Tools on our desktop robot get their power from a round panel socket that points straight down on the centre line. It needs a carrier, which should also tie the three drive brackets together underneath.

Each bracket ends in a flat boss, 8 mm across, with an M3 thread facing down. The brackets are ASA, and the thread is in a knurled insert, 4 mm across, melted in flush with the boss. The three bosses lie 14.8 mm from the centre line, 120° apart and level with one another. The brackets are set on separate beams, so a boss may be a few tenths of a millimetre out of place.

The socket has an M12 neck, a 15 mm flange below and a nut, 15 mm across flats, above. Pupils plug and unplug it daily and will pull on the lead. 150 a year, indoors.

Pulling on a lead bends the carrier, and tying three brackets together asks for stiffness in its plane. A flat steel disc gives both with one cut. It is lasered from 3 mm S235 and powder coated black against rust.

At 42 mm across it covers the three bosses, whose outer edges lie 18.8 mm from the centre, with 2.2 mm to spare.

The middle hole is 12.4 mm for the socket's neck. The three screw holes are 4.2 mm for M3 screws, which gives 0.6 mm each way for brackets that sit slightly off. But the inserts are only 4 mm across, so the disc alone wouldn't bear on them, and tightening the screws could draw them out of the plastic. An M3 washer, 7 mm across and 0.5 mm thick, therefore goes between each boss and the disc. Its hole is 3.2 mm, so the insert bears on it. The disc is lifted into place with the screws through it and the washers on their tips. Disc, washer and insert are 7.5 mm together, so M3 x 8 screws use the insert's whole thread. Once tightened, the screws then hold the disc by friction and the brackets can't drift apart.

The socket's nut reaches 8.7 mm from the centre and the bosses begin at 10.8, so it fits between them. The 2.1 mm left is too little for a spanner, so the nut is tightened before the disc is screwed to the brackets.

The model, in OpenSCAD:

```openscad
// Socket disc.

$fn = 96;

LEG_ANGLES = [0, 120, 240];
SHOULDER_R = 75;
M3_CLEAR = 3.4;
SLIP = 0.4;
MOTOR_Y = 37.3;
TENSION_TRAVEL = 1;  // of the motor, each way, to tension its belt
STEEL_T = 3;
BOX_HALF = 23.4;
BOX_END_Y = MOTOR_Y + BOX_HALF + TENSION_TRAVEL;
TOOL_SOCKET_D = 12;
DISC_D = 42;
DISC_SCREW = [11.5, BOX_END_Y + 4];

module socket_disc_blank() {
    difference() {
        circle(d = DISC_D);
        circle(d = TOOL_SOCKET_D + SLIP);
        for (a = LEG_ANGLES)
            rotate(a)
                translate([DISC_SCREW[0], DISC_SCREW[1] - SHOULDER_R])
                    circle(M3_CLEAR / 2 + SLIP);  // wider than the inserts, which bear on M3 washers instead
    }
}

linear_extrude(STEEL_T)
    socket_disc_blank();
```
